Six of these make the iron core of a 36,000 rpm outrunner motor, and 36,000 are needed a year at low cost. The core is bonded over a fixed 5.16 mm tube, and round it turn twelve magnets, 2.3 mm tall, whose inner faces lie on a 12.4 mm circle. It carries nine coils in three phases, each of eleven turns of 0.28 mm enamelled wire, wound in place over a 0.08 mm insulating coat.

The field goes through 3,600 cycles a second at full speed (six pole pairs x 600 turns), so the core must be thin sheets of electrical steel. Six sheets of 0.35 mm give 2.1 mm, just under the magnets' height. Sheets of 0.2 mm would lose less, but a core would take ten. At 36,000 a year a progressive die pays for itself.

An outside diameter of 12 mm leaves a 0.2 mm air gap, and the 5.2 mm bore slips over the tube. Nine teeth are 1.4 mm wide. The yoke behind them is 0.7 mm, half a tooth, since each tooth's flux splits two ways. The slots are 2.2 mm deep and hold two coil sides, 22 wires. Their mouths are 0.9 mm wide, 0.74 after coating, which passes the wire easily. The 0.5 mm tips spread the flux and keep the coils in.

The model, in CadQuery:

```python
"""Lamination."""

import math
import cadquery as cq

STATOR_D, STATOR_BORE, YOKE_D, SHOE_D = 12, 5.2, 6.6, 11
TEETH = 9
TOOTH_W = 1.4
SLOT_MOUTH = 0.9
SHEET_T = 0.35


def polar(r, angle):
    return r * math.cos(math.radians(angle)), r * math.sin(math.radians(angle))


def winding_slot():
    """One winding slot, between the teeth that lie half a pitch to each side of +X."""
    apex = TOOTH_W / 2 / math.sin(math.pi / TEETH)
    x, y = polar(STATOR_D, 180 / TEETH)
    wedge = (
        cq.Workplane("XY")
        .polyline([(apex, 0), (apex + x, -y), (apex + x, y)])
        .close()
        .extrude(SHEET_T)
    )
    mouth = (
        cq.Workplane("XY")
        .center(SHOE_D / 2 + 0.3, 0)
        .rect(1.6, SLOT_MOUTH)
        .extrude(SHEET_T)
    )
    return (
        cq.Workplane("XY")
        .circle(SHOE_D / 2)
        .circle(YOKE_D / 2)
        .extrude(SHEET_T)
        .intersect(wedge)
        .union(mouth)
    )


slot = winding_slot()
sheet = cq.Workplane("XY").circle(STATOR_D / 2).circle(STATOR_BORE / 2).extrude(SHEET_T)
for i in range(TEETH):
    sheet = sheet.cut(slot.rotate((0, 0, 0), (0, 0, 1), (i + 0.5) * 360 / TEETH))

result = sheet
```
